A hydraulic damper that locks a lifting arm stands on a stud beside the arm's post. The stud sits on an upright web plate, and the web needs bracing against the post at two levels. This part is that brace. Datum: the post's axis, and the height of the damper's foot pin.

- Post: 194 mm across.
- Web: 20 mm thick, its near face 93 mm to one side of the axis. It runs from the post toward the arm, is 130 mm high as far as 150 mm out, and tapers beyond.
- Braces sit level, centred 43 mm above and below the pin.
- Load: up to 25 kN, up or down, 255 mm from the axis toward the arm, in a line 32 mm outside the web's middle.
- Room: a moving cylinder begins about 200 mm from the axis toward the arm.
- 300 a year.

The damper's force misses the web by 32 mm and so twists it with 25 kN × 32 mm = 0.8 kN·m. Two level braces 86 mm apart turn that into a push and a pull of 9.3 kN each, which a flat plate takes in its own plane.

The force also bends the web. The web meets the post 28 mm out from the axis and the force acts 255 mm out, which makes 25 kN × 227 mm = 5.7 kN·m. The web's own weld to the post takes part of this; if it took none, the braces would push and pull with a further 66 kN each, along the web. That force runs 30 mm off the middle of the brace's 70 × 20 mm joint with the post and bends it at about 120 MPa. With the direct pull, the shear and the twist's share it comes to some 190 MPa, against a yield of 345 MPa for S355 of this thickness. The welds at the post must be sized for the same load.

Each brace is 20 mm S355 plate, laser-cut. One edge is hollowed to the post's radius and touches it along some 70 mm. The straight edge lies along the web for 105 mm and ends 150 mm out, where the web starts to taper and well short of the cylinder.

The free edge slopes from the post to a tip 15 mm deep, since the outer end has little to carry.

At 43 mm from the pin's height, a 20 mm plate leaves 12 mm of web above or below it for the weld.

The part in build123d (millimetres):

```python
"""Damper saddle. Two of them brace the damper's web against the post, which stands at the origin; the arm lies toward -X.

z = 0 is the plate's underside: 33 mm above the damper's foot pin for the upper brace, 53 mm below it for the lower.
"""

from build123d import *

PLATE_T = 20
POST_D = 194
DAMPER_Y = 135
DAMPER_EYE_W = 22
FOOT_STUD_L = 11
SADDLE_ROOT = 45
SADDLE_REACH = 150
SADDLE_TIP = 15
CUT = Mode.SUBTRACT
DAMPER_WEB_Y = DAMPER_Y - DAMPER_EYE_W / 2 - FOOT_STUD_L - PLATE_T

with BuildPart() as saddle:
    with BuildSketch():
        Polygon((-SADDLE_ROOT, DAMPER_WEB_Y), (-SADDLE_REACH, DAMPER_WEB_Y), (-SADDLE_REACH, DAMPER_WEB_Y - SADDLE_TIP), (-SADDLE_ROOT, 0), align=None)
        Circle(POST_D / 2, mode=CUT)
    extrude(amount=PLATE_T)

result = saddle.part
```
